This member carries the tension axle of a track module and telescopes in a hollow beam, 26 mm wide and 56 mm high inside. The datum is its nose, the face toward the axle.

- The axle is 18 mm ahead of the datum, in a block whose 20.2 × 25.2 mm spigot enters the nose.
- The beam's mouth is 77 mm behind the datum. The member must move 60 mm in and 15 mm out, with at least 120 mm still engaged.
- Two M8 bolts enter through slots in the beam's back wall, 115 and 215 mm behind the datum and 15 mm below the inside of its roof. They clamp the member to that wall, at 12.5 kN each, by a threaded strip 8 × 20 mm in section inside it.
- A lug for the tension screw stands on top, 9 to 17 mm behind the datum.

A shock lifts the axle with 375 N. The track pulls it toward the beam with 600 N, which the screw takes at the lug, 24 mm above the member's top. We make 100 a year; they work in wet and grit.

A spigot at one end and a threaded strip inside call for a hollow section. I use S235 rectangular tube, 30 mm high, 25 mm wide and 2 mm thick. It bends most at the nearer bolt, 133 mm from the axle: 375 × 133 / 1,600 mm³ = 31 MPa. The track's pull acts below the screw, so it bends the tube the other way and relieves it.

The tube lies against the beam's roof and back wall. That leaves 26 mm below, which no tolerance uses up, but only 1 mm at the front. With ±0.5 mm on each tube's width and 10% on the wall, the beam can be as narrow as 29.5 − 2 × 2.2 = 25.1 mm inside and this tube as wide as 25.5 mm, so a bad pair jams; a weld seam inside the beam's side wall takes still more. Try each tube in its beam before drilling, and exchange one that binds. The bolts, not the fit, hold it steady.

Its length is 230 mm. At full reach 92 mm is outside the beam and 138 mm inside. The rear bolt is then 15 mm from the tail.

The only machining is two 9 mm holes in the back wall, at mid-height. They are drilled in a jig that locates on the top face, because that face runs under the roof and sets the bolts' height in the slots.

The part in CadQuery (millimetres):

```python
"""Slide. Its tail is at x = 0 and its nose, the brief's datum, at x = 230; the back wall is on the +y side."""

import cadquery as cq

WALL = 2
SLIDE_H, SLIDE_W, SLIDE_R = 30, 25, 3
SLIDE_L = 230
CLAMP_SPACING, CLAMP_EDGE = 100, 15  # between the bolts, and from the slide's tail
CLAMP_HOLE = 9
CLAMPS = {"tail": CLAMP_EDGE, "mouth": CLAMP_EDGE + CLAMP_SPACING}  # from the slide's tail


def box_tube(width, height, radius, length):
    """Hollow section along x from 0."""
    outer = cq.Workplane("YZ").rect(width, height).extrude(length).edges("|X").fillet(radius)
    inner = (
        cq.Workplane("YZ")
        .rect(width - 2 * WALL, height - 2 * WALL)
        .extrude(length)
        .edges("|X")
        .fillet(radius - WALL)
    )
    return outer.cut(inner)


tube = box_tube(SLIDE_W, SLIDE_H, SLIDE_R, SLIDE_L)
clamp_holes = (
    cq.Workplane("XZ")
    .pushPoints([(x, 0) for x in CLAMPS.values()])
    .circle(CLAMP_HOLE / 2)
    .extrude(-SLIDE_W / 2)
)
slide = tube.cut(clamp_holes)

result = slide
```
